House the battery at the bottom of a ball robot's pendulum. Extra weight at this place is useful.

Measure from the underside of the steel plate above, at its centre; the ball's centre is 122 mm higher. The battery is 65 mm (x) × 138 mm (y) × 34 mm high and weighs 0.68 kg, with a foam pad on top that is squeezed to 1 mm. The battery's lower edges are rounded to 1.5 mm. Four M4 screws at x ±22, y ±72.5 go up into the plate, through loose sleeves 6 mm across and 35 mm long that stand inside. Two 2.4 mm leads leave toward −x at y −45.

Ring teeth pass 184 mm from the ball's centre, and a bump brings them 3.1 mm closer. The pendulum also swings 26° each way about the y direction through the ball's centre, and up to 3.6° more as its rubber buffers give, toward rollers that begin at x −109 and x +130.

Bumps reach 7 g. Two boxes a year.

Since weight is useful, the box is folded from 1.5 mm DC01 steel: about 0.32 kg, where aluminium would give 0.11 kg. Laser and press brake need no special tool for two a year.

It is 69 × 166 mm outside. The battery has 0.5 mm on each side, and the sleeves stand 0.5 mm from its ends and stop it sliding. The floor lies 35 mm below the plate, which is the battery plus the squeezed foam. The walls end 0.3 mm short of the plate, so the sleeves take the screws' clamp and the walls can't buckle.

The farthest corner is 180.5 mm from the ball's centre. That leaves 3.5 mm to the ring's teeth, of which a bump takes 3.1 mm. At 26° of swing the box reaches 99.5 mm to the side, and 107.2 mm when the buffers give their utmost. That is still 1.8 mm clear of the nearer rollers.

The side walls stand between the end walls with 0.3 mm gaps, and reliefs at the corners let the bends form freely. A round-bottomed notch, 10 mm wide, lets the leads out. Bare cut edges could chafe the leads through in bumps and short the battery, so the notch's edges are rounded by 0.3 mm, and a polyolefin sleeve with a 0.5 mm wall is shrunk onto each lead where it passes; edge trim has no room beside the battery. Sleeved, each lead is 3.4 mm across, and the two take 6.8 mm of the notch's width.

The model, in OpenSCAD:

```openscad
// Battery box. z = 0 is the underside of its floor, 36.5 below the underside of the plate; x and y are as in the brief.

$fn = 96;
eps = 0.01;

CLEAR = 4.5;  // M4, ISO 273 medium
// the bottom block is a folded steel box round the battery; its corners pass 3.5 inside the ring's teeth, and a knock of 7 g takes 3.1 of that
BOX_W = 69;
BOX_L = 166;
// sheet, inner radius, the gap at its corners and under the base plate, the relief past each bend
BOX_T = 1.5;
BOX_BEND = 1.5;
BOX_GAP = 0.3;
BOX_RELIEF = 1;
ROD_X = 22;
ROD_Y = 72.5;
ROD_L = 35;
BOX_H = ROD_L + BOX_T - BOX_GAP;
LEAD_Y = -45;
LEAD_NOTCH = [10, 10];  // the battery's leads leave through the left wall: width, depth
LEAD_ROUND = 0.3;  // of the notch's edges, so that they don't chafe the leads, which are sleeved here too

RODS = [for (j = [-1, 1], i = [-1, 1]) [i * ROD_X, j * ROD_Y]];
BOX_EDGE = BOX_BEND + BOX_T;  // the bends' outer radius
BOX_FLOOR = [BOX_W - 2 * BOX_EDGE, BOX_L - 2 * BOX_EDGE];  // between the bends
BOX_SIDE = BOX_L - 2 * (BOX_T + BOX_GAP);  // the side walls stand between the end walls, which have the whole width

// The section of the floor with two of its bends, and the feet of the walls above them.
module box_folds(width) {
    module core()
        translate([-width / 2 + BOX_EDGE, BOX_EDGE])
            square([width - 2 * BOX_EDGE, BOX_H]);

    intersection() {
        difference() {
            offset(r = BOX_EDGE) core();
            offset(r = BOX_BEND) core();
        }
        translate([-width / 2, 0]) square([width, 2 * BOX_EDGE]);
    }
}

// The rounded inner corners of the floor's outline.
module relief_ends() {
    r = BOX_T / 2;
    for (i = [0, 1], j = [0, 1])
        mirror([i, 0, 0]) mirror([0, j, 0])
            translate([BOX_FLOOR[0] / 2 - BOX_RELIEF, BOX_FLOOR[1] / 2 - BOX_RELIEF, 0])
                linear_extrude(BOX_T)
                    difference() {
                        translate([-eps, -eps]) square(r + eps);
                        translate([r, r]) circle(r);
                    }
}

module walls() {
    translate([0, 0, BOX_EDGE])
        linear_extrude(BOX_H - BOX_EDGE) {
            for (i = [-1, 1])
                translate([i * (BOX_W - BOX_T) / 2, 0])
                    square([BOX_T, BOX_SIDE], center = true);
            for (j = [-1, 1])
                translate([0, j * (BOX_L - BOX_T) / 2])
                    square([BOX_W, BOX_T], center = true);
        }
}

// Half the section of the notch, through the thickness of the wall.
module notch_section() {
    difference() {
        translate([0, -eps])
            square([LEAD_NOTCH[0] / 2 + LEAD_ROUND, BOX_T + 2 * eps]);
        translate([LEAD_NOTCH[0] / 2, 0])
            offset(r = LEAD_ROUND) offset(delta = -LEAD_ROUND)
                square(BOX_T);  // on both faces of the wall
    }
}

module lead_notch() {
    translate([-BOX_W / 2 + BOX_T, LEAD_Y, BOX_H - LEAD_NOTCH[1] + LEAD_NOTCH[0] / 2])
        rotate([0, -90, 0]) {
            rotate_extrude() notch_section();
            rotate([90, 0, 90])
                linear_extrude(LEAD_NOTCH[1] - LEAD_NOTCH[0] / 2 + eps) {
                    notch_section();
                    mirror([1, 0]) notch_section();
                }
        }
}

difference() {
    union() {
        rotate([90, 0, 0])
            linear_extrude(BOX_FLOOR[1] - 2 * BOX_RELIEF, center = true)
                box_folds(BOX_W);
        rotate([90, 0, 90])
            linear_extrude(BOX_FLOOR[0] - 2 * BOX_RELIEF, center = true)
                box_folds(BOX_L);
        relief_ends();
        walls();
    }
    lead_notch();
    for (p = RODS)
        translate([p[0], p[1], -eps])
            cylinder(d = CLEAR, h = BOX_T + 2 * eps);
}
```
